- The rigid middle of a robot's drive wheel; a rubber tread 18 mm thick is moulded onto it.
- Finished wheel: 200 mm diameter, 50 wide.
- Datum: the hub's face, x positive outward. The wheel lies from x -10 to 40.
- Hub: flange of 124 diameter behind the face and 12 thick; pilot of 60 diameter, 9 long, ahead of it; four M10 threads on a 96 circle. The bolts take 90 N m.
- A fixed bearing cap ends at x -15, and a cover stands at x 45.
- Load: 2200 N at the tread's middle, 100 N m peak torque, 191 rpm.
- Indoor floors, some damp.
- Needed: 800 a year.

The tread fixes the outside at 164 mm diameter and 50 wide. A solid disc of that size would be needlessly heavy, so the core is a rim, a web and a boss, sand cast in iron. Rim, bore and boss are then turned, the holes drilled in a jig, and the core painted, but for the rim's outside, the bore and the boss's two faces: the tread wouldn't bond to paint, and the bolts would slacken on it.

The boss is 12 mm thick and 126 across, a little more than the hub's flange, so the flange bears fully and the 20 mm bolt washers stay on machined metal. Beyond it the web is relieved by 1 mm each side, and the lathe stops there. The rim is 6 mm thick at its edges and grows inward by 3 degrees, which lets the pattern out of the sand.

Torque goes by friction: four bolts at roughly 45 kN each, at 0.1 and a radius of 48 mm, hold over 800 N m against 100. The pilot centres the wheel.

The part in CadQuery (millimetres):

```python
"""Wheel core, drawn about the x axis, which points outward. The hub's face, the brief's datum, lies at x 311."""

from math import radians, tan
import cadquery as cq

WHEEL_D, WHEEL_W, TREAD_T, WHEEL_X = 200, 50, 18, 301      # WHEEL_X: the wheel's inner face
HUB_D = 124
HUB_X = 299
PILOT_D = 60
WHEEL_PCD = 96
WEB_T = 12
HUB_FACE = HUB_X + 12
CLEAR = {3: 3.4, 4: 4.5, 5: 5.5, 6: 6.6, 8: 9, 10: 11, 12: 13.5, 14: 15.5}       # ISO 273, medium

CORE_R, WHEEL_END, WEB_END = WHEEL_D / 2 - TREAD_T, WHEEL_X + WHEEL_W, HUB_FACE + WEB_T
DISH_R, WHEEL_BOSS_R, WEB_RELIEF = CORE_R - 6, HUB_D / 2 + 1, 1


def wheel_dish(face, end):
    """One side of the core as cast, from the boss's edge over the web to the rim's end."""
    way, slope = 1 if end > face else -1, tan(radians(3))
    web = face - way * WEB_RELIEF
    return [(face, WHEEL_BOSS_R), (web, WHEEL_BOSS_R + WEB_RELIEF), (web, DISH_R - slope * abs(end - web)), (end, DISH_R)]


# Points are (x, radius)
CORE_PROFILE = [(HUB_FACE, PILOT_D / 2 + 1), *wheel_dish(HUB_FACE, WHEEL_X), (WHEEL_X, CORE_R), (WHEEL_END, CORE_R), *wheel_dish(WEB_END, WHEEL_END)[::-1],
                (WEB_END, PILOT_D / 2), (HUB_FACE + 1, PILOT_D / 2)]

core = cq.Workplane("XZ").polyline(CORE_PROFILE).close().revolve(360, (0, 0, 0), (-1, 0, 0))

# Round the corners between the web and the rim
core = (
    core.edges("%CIRCLE")
    .filter(lambda e: WHEEL_BOSS_R + WEB_RELIEF + 1 < e.radius() < DISH_R - 0.1)
    .fillet(3)
)

wheel_bolts = (
    cq.Workplane("YZ", origin=(HUB_FACE, 0, 0))
    .polarArray(WHEEL_PCD / 2, 45, 360, 4)
    .circle(CLEAR[10] / 2)
    .extrude(WEB_T)
)

result = core.cut(wheel_bolts)
```
